Behind each eye hole in the robot's face, one part must hold the lens and its lamp board. Everything is round about one axis. Zero is the front of the flat 3 mm face shell, and depths run backward.

- The hole is 48 mm across, and the shell's back at 3 is flat.
- The lens is a 36 mm dome on a flange 39.8 across and 2 thick. The flange's front face lies at 5. It goes in from behind.
- The lamp board, 56 × 26, lies at 14 and has 3.2 mm holes 24 mm either side of the axis. It must come off for repair.

The part shows from outside, round the lens. It carries only about 15 g, in warm, damp air. Two eyes a robot, 200 a year.

With steps on both sides and thin walls, this would need two set-ups on a lathe. Printed in PA12 it is one job, and paint covers the visible part.

A 47.4 mm collar fills the shell's hole and ends 0.5 mm below its front. Behind it a 55 mm body bonds to the shell's back, with 0.1 mm for adhesive. From outside one sees a cone that narrows from 45.4 to 36.6 mm and leads the eye to the lens.

A 40.4 mm bore from the back takes the lens's flange and stops it at 5. Adhesive in the 0.3 mm gap round the flange keeps the lens from sliding back. The body runs back to 14, so the board lies 7 mm behind the lens.

Two pilot holes, 2.3 mm across and 9.5 mm deep, take 2.9 mm tapping screws for the board. They sit mid-wall, with over 2 mm of nylon on either side.

The model, in FreeCAD:

```python
"""Eye ring. z points forward, out of the face, and z = 0 lies 7 mm in front of the shell's front: a depth d is at z = -7 - d."""

import FreeCAD as App
import Part
from FreeCAD import Vector

SIDES = (-1, 1)  # right, left
WALL = 3  # formed ABS shells
GLUE = 0.1  # bond line
PILOT = {2.9: 2.3, 3.5: 2.8, 4.8: 3.8}
EYE_HOLE = 48
LENS_D = 36
DISH_DEPTH = 7
RING_D = 56
RING_BACK = -21
LENS_FLANGE = 40
LENS_SEAT = -12
EYE_SCREW_X = 24


def profile(*points):
    """A closed outline of (radius, height) points, to be revolved about z."""
    corners = [Vector(r, 0, z) for r, z in points]
    return Part.Face(Part.makePolygon(corners + corners[:1]))


seat = -DISH_DEPTH - WALL - GLUE
ring = profile(
    (LENS_FLANGE / 2 + 0.2, RING_BACK),
    (RING_D / 2 - 0.5, RING_BACK),
    (RING_D / 2 - 0.5, seat),
    (EYE_HOLE / 2 - 0.3, seat),
    (EYE_HOLE / 2 - 0.3, -DISH_DEPTH - 0.5),
    (EYE_HOLE / 2 - 1.3, -DISH_DEPTH - 0.5),
    (LENS_D / 2 + 0.3, LENS_SEAT + 1.5),
    (LENS_D / 2 + 0.3, LENS_SEAT),
    (LENS_FLANGE / 2 + 0.2, LENS_SEAT),
).revolve(Vector(0, 0, 0), Vector(0, 0, 1), 360)

for e in SIDES:
    ring = ring.cut(Part.makeCylinder(PILOT[2.9] / 2, 9.5, Vector(e * EYE_SCREW_X, 0, RING_BACK)))

result = ring
Part.show(result)
```
